This frame carries a diaphragm actuator above a valve and leaves the stems between them open to reach. Zero is the bonnet's pad, on the stem axis.

Below: a 100 mm pad with a 59.9 mm spigot, 19 high, and two 11 mm holes 39.5 mm in front of and behind the axis. Above, at 182 mm: the flat casing, with a 39.9 mm spigot hanging 20 mm down and two M12 bolts, 45.5 mm left and right, hanging 36 mm down.

The actuator pulls the two ends apart with 4.4 kN. Moving parts sweep 50 mm to either side of the axis. A gland nut reaches 37 mm up and needs a spanner.

On the left, instruments of about 4 kg bolt on from the front and a scale from behind, with M8 bolts at heights 48 and 129, 66.5 mm off the axis. The bonnet is wet and can be hot. Quantity: 2,000 a year.

An open frame with bosses and two machined ends suits a sand casting at 2,000 a year. I choose ductile iron, because the foot works in bending, and paint it. It parts on its middle plane with 1.5° of draft, and has 3 mm of stock on foot and head.

Two legs, 9 mm thick and about 32 deep, stand 131 mm apart inside. They thicken to 18 mm at the M8 holes; both legs have the same bosses.

The foot is a 96 mm ring, 20 high, bored 60 for the spigot. The legs pull 70 mm from the axis while the bolts hold front and back, so the ring bends: 2.2 kN × 70 mm on a net 1,000 mm³ is 155 MPa. The bolt holes leave 3.25 mm of wall outside them, its weakest place.

The head is 22 mm thick, which leaves 14 mm of bolt for an M12 nut. Milled slots give nuts and bolt heads flat seats.

CAD program (FreeCAD, mm):

```python
"""Yoke."""

import FreeCAD as App
import Part
from FreeCAD import Vector
from math import acos, cos, degrees, radians, sin, sqrt, tan

CLEAR = {5: 5.5, 6: 6.6, 8: 9, 10: 11, 12: 13.5}
SPIGOT_D = 60
YOKE_W = 149
YOKE_H, LEG_T, YOKE_T, RING_D, RING_H, HEAD_D, HEAD_H, HEAD_BORE = 182, 9, 32, 96, 20, 74, 22, 40
LEG_X, LEG_HOLES, LEG_BOSS, FOOT_BOLTS, FOOT_HOLE, HEAD_BOLTS = 66.5, (48, 129), 10, 79, 10.5, 91
YOKE_STOCK, DRAFT, RELIEF_D, RELIEF_L = 3, 1.5, 16, 114


def outline(x, z0, z1, r0, r1):
    """A rectangle from -x to x and z0 to z1, its lower corners rounded r0 and its upper ones r1.

    Given as the arcs of its right half, going up: (x, z, radius, start angle, end angle).
    """
    return [(x - r0, z0 + r0, r0, -90, 0), (x - r1, z1 - r1, r1, 0, 90)]


def loop(right, y, grow=0):
    """The closed wire at y through the arcs of the right half and their mirror images, offset outwards by grow."""
    left = [(-x, z, r, 180 - a1, 180 - a0) for x, z, r, a0, a1 in reversed(right)]
    arcs = []
    for x, z, r, a0, a1 in right + left:
        # hollow arcs run clockwise and shrink as the outline grows
        r += grow if a1 > a0 else -grow
        arcs.append([
            Vector(x + r * cos(radians(a)), y, z + r * sin(radians(a)))
            for a in (a0, (a0 + a1) / 2, a1)
        ])
    edges = []
    for i, points in enumerate(arcs):
        start, end = arcs[i - 1][2], points[0]
        if start.distanceToPoint(end) > 1e-6:
            edges.append(Part.LineSegment(start, end).toShape())
        edges.append(Part.Arc(*points).toShape())
    return Part.Wire(edges)


def drafted(right, draft):
    """The outline over the thickness of the yoke, narrowing by draft to both sides of the middle plane."""
    lean = YOKE_T / 2 * tan(radians(draft))
    sections = [loop(right, -YOKE_T / 2, -lean), loop(right, 0), loop(right, YOKE_T / 2, -lean)]
    return Part.makeLoft(sections, True, True)


def rod(d, z0, z1, x=0, y=0):
    return Part.makeCylinder(d / 2, z1 - z0, Vector(x, y, z0))


def slot(length, d, z):
    """A slot along X with round ends, centred at height z and running through along Y."""
    face = Part.Face(loop([((length - d) / 2, z, d / 2, -90, 90)], -RING_D))
    return face.extrude(Vector(0, 2 * RING_D, 0))


def yoke_casting():
    """The yoke as cast, parted on its middle plane, with stock on foot and head."""
    out, inner, top, under = YOKE_W / 2, YOKE_W / 2 - LEG_T, YOKE_H + YOKE_STOCK, YOKE_H - HEAD_H - YOKE_STOCK
    part = drafted(outline(out, 2, top, 11, 15), DRAFT)

    # the window goes round the leg bosses, with a fillet on either side of each
    fillet = 4
    x = inner - fillet
    reach = LEG_BOSS + fillet
    rise = sqrt(reach ** 2 - (LEG_X - x) ** 2)
    a = degrees(acos((LEG_X - x) / reach))
    lower, upper = outline(inner, 17, under, 13, 7)
    window = [lower]
    for z in LEG_HOLES:
        window += [
            (x, z - rise, fillet, 0, a),
            (LEG_X, z, LEG_BOSS, 180 + a, 180 - a),
            (x, z + rise, fillet, -a, 0),
        ]
    window.append(upper)
    part = part.cut(drafted(window, -DRAFT))

    part = part.multiFuse([
        rod(RING_D, -YOKE_STOCK, RING_H + YOKE_STOCK),
        rod(HEAD_D, under - 0.5, top + 0.5),
    ]).removeSplitter()

    # upright edges where ring and head meet the flat sides
    edges = [
        e for e in part.Edges
        if isinstance(e.Curve, Part.Line)
        and abs(e.Curve.Direction.z) > 0.9999
        and abs(e.CenterOfMass.x) < RING_D / 2
        and abs(abs(e.CenterOfMass.y) - YOKE_T / 2) < 0.01
    ]
    return part.makeFillet(3, edges)


part = yoke_casting().common(Part.makeBox(200, 200, YOKE_H, Vector(-100, -100, 0)))

# seats of the bolt heads and nuts
part = part.cut(slot(RING_D + RELIEF_D, RELIEF_D, RING_H + RELIEF_D / 2))
part = part.cut(slot(RELIEF_L + RELIEF_D, RELIEF_D, YOKE_H - HEAD_H - RELIEF_D / 2))

part = part.cut(rod(SPIGOT_D, 0, RING_H))
part = part.cut(rod(HEAD_BORE, YOKE_H - HEAD_H, YOKE_H))
for y in (-FOOT_BOLTS / 2, FOOT_BOLTS / 2):
    part = part.cut(rod(FOOT_HOLE, 0, RING_H, y=y))
for x in (-HEAD_BOLTS / 2, HEAD_BOLTS / 2):
    part = part.cut(rod(CLEAR[12], YOKE_H - HEAD_H, YOKE_H, x=x))
for x in (-LEG_X, LEG_X):
    for z in LEG_HOLES:
        part = part.cut(Part.makeCylinder(4, 2 * YOKE_T, Vector(x, -YOKE_T, z), Vector(0, 1, 0)))

result = part.removeSplitter()
Part.show(result)
```
